The elbow housing of a robot arm is open at the top rear so that a motor's cables can be plugged in and tied. The opening needs a removable lid that completes the housing's shape.

Measure from the middle of the seat's front edge; "back" runs along the seat.

- The flat seat is about 165 mm long and 89 mm wide.
- M3 threads at 17 and 148 mm back, 33 mm either side.
- The housing stands 12 mm above the seat at the front edge. From there its top line leaves the seat at 21°. Its rear wall leans forward at 65° to the seat.
- Cables rise to 25 mm above the seat about 92 mm back.
- The arm folds back over its own base, so the rear upper corner must be kept small.
- IP30, indoor, painted with the arm. No load but handling.
- Yearly need: 2,000.

The lid continues the housing's top, rear and sides, so its outline is mostly given: a wedge that rises from 12 mm at the front to about 55 mm near the back. That clears the cables well. A 27.5 mm radius takes away the rear upper corner, the first point to meet the base when the arm folds back.

I mould it in ABS with a 2.5 mm wall and paint it. It is drawn straight off its seat with 1° of draft on the sides and front, and the long edges are rounded to match the casting.

Along the seam runs a groove 1 mm deep and 1 mm wide. A moulded edge never meets a painted casting exactly, and the shadow hides the difference. The mould parts at its step.

The screws go down wells to 3 mm of plastic at the seat, so M3 x 8 is long enough even under the tall end. Ribs tie each boss to the nearest side wall.

The part in FreeCAD (millimetres):

```python
"""Elbow cover."""

import math
import FreeCAD as App
import Part
from FreeCAD import Vector

DRAFT = 1
COVER_WALL = 2.5
ELBOW_REVEAL = (1, 1)
ELBOW_Y = 44.5
TRUNK_REAR, TRUNK_FRONT, TRUNK_LOW, TRUNK_CHIN, TRUNK_TOP, TRUNK_REAR_TOP = -78, 97, 33.5, 19, 124, 111
TRUNK_EDGE = 7
TRUNK_HEEL = 28
SEAM_X, SEAM_Z, SEAM_ANGLE = 72, 111, 25
ELBOW_SCREWS = [(u, v) for u in (-17, -148) for v in (-33, 33)]

SEAM = App.Placement(Vector(SEAM_X, 0, SEAM_Z), App.Rotation(Vector(0, 1, 0), -SEAM_ANGLE))      # the elbow cover's seat


def block(x0, x1, y0, y1, z0, z1):
    return Part.makeBox(x1 - x0, y1 - y0, z1 - z0, Vector(x0, y0, z0))


def lean(depth, draft=DRAFT):
    return abs(depth) * math.tan(math.radians(draft))


def prism(points, y0, y1):
    """An x-z outline drawn out along y."""
    corners = [Vector(x, y0, z) for x, z in points]
    return Part.Face(Part.makePolygon(corners + corners[:1])).extrude(Vector(0, y1 - y0, 0))


def rounded(solid, radius, choose):
    """The solid with those edges filleted whose middle point passes the test."""
    return solid.makeFillet(radius, [e for e in solid.Edges if choose(e.CenterOfMass)])


COVER_GRIP = 3


def cover_bosses(places, height):
    """Screw bosses that stand on a cover's seat, grow toward its shell and have a rib to the wall that lies across from the middle."""
    bosses = []
    for u, v in places:
        bosses.append(Part.makeCone(5, 5 + lean(height), height, Vector(u, v, 0)))
        low = 1.5 / 2
        high = low + lean(height, DRAFT / 2)
        rib = [(u - low, 0), (u + low, 0), (u + high, height), (u - high, height)]
        bosses.append(prism(rib, v, v + math.copysign(15, v)))
    return bosses


def cover_holes(places, height):
    holes = []
    for u, v in places:
        shank = Part.makeCylinder(1.7, COVER_GRIP + 2, Vector(u, v, -2))
        head = Part.makeCone(3.1, 3.1 + lean(height), height - COVER_GRIP, Vector(u, v, COVER_GRIP))
        holes.append(shank.fuse(head))
    return holes


def trunk(inset):
    rear, fore = TRUNK_REAR + inset, TRUNK_FRONT - inset
    rear_top = TRUNK_REAR_TOP - inset
    body = prism([(rear, TRUNK_LOW + inset), (0, TRUNK_LOW + inset), (20, TRUNK_CHIN + inset),
                  (fore, TRUNK_CHIN + inset), (fore, TRUNK_TOP - inset), (rear, rear_top)], -60, 60)
    return rounded(body, TRUNK_HEEL - inset, lambda p: abs(p.x - rear) < 0.01 and abs(p.z - rear_top) < 0.01)


def shell(wall):
    """Drawn on its seat, which is z = 0."""
    body = trunk(wall + 0.5).transformed(SEAM.inverse().toMatrix())
    front, side, inward = -0.5 - wall, ELBOW_Y - wall, lean(120)
    rim = Part.makeWedge(-250, 0, -side, -side + inward, -250,
                         front, 120, side, side - inward, front - inward)
    rim.rotate(Vector(0, 0, 0), Vector(1, 0, 0), 90)
    rim.translate(Vector(0, 0, -1 if wall else 0))
    body = body.common(rim).Solids[0]
    return rounded(body, TRUNK_EDGE - wall, lambda p: abs(p.y) > 30 and p.z > 12)


def make_elbow_cover():
    lip = min(shell(ELBOW_REVEAL[0]).common(block(-250, 10, -60, 60, ELBOW_REVEAL[1], 5)).Faces,
              key=lambda f: f.CenterOfMass.z)
    reveal = block(-250, 10, -60, 60, -1, ELBOW_REVEAL[1]).cut(lip.extrude(Vector(0, 0, -5)))
    outside = shell(0).cut(reveal)
    room = shell(COVER_WALL)
    for boss in cover_bosses(ELBOW_SCREWS, 70):
        room = room.cut(boss)
    cover = outside.cut(room)
    for hole in cover_holes(ELBOW_SCREWS, 70):
        cover = cover.cut(hole)
    return cover.removeSplitter()


result = make_elbow_cover()
Part.show(result)
```
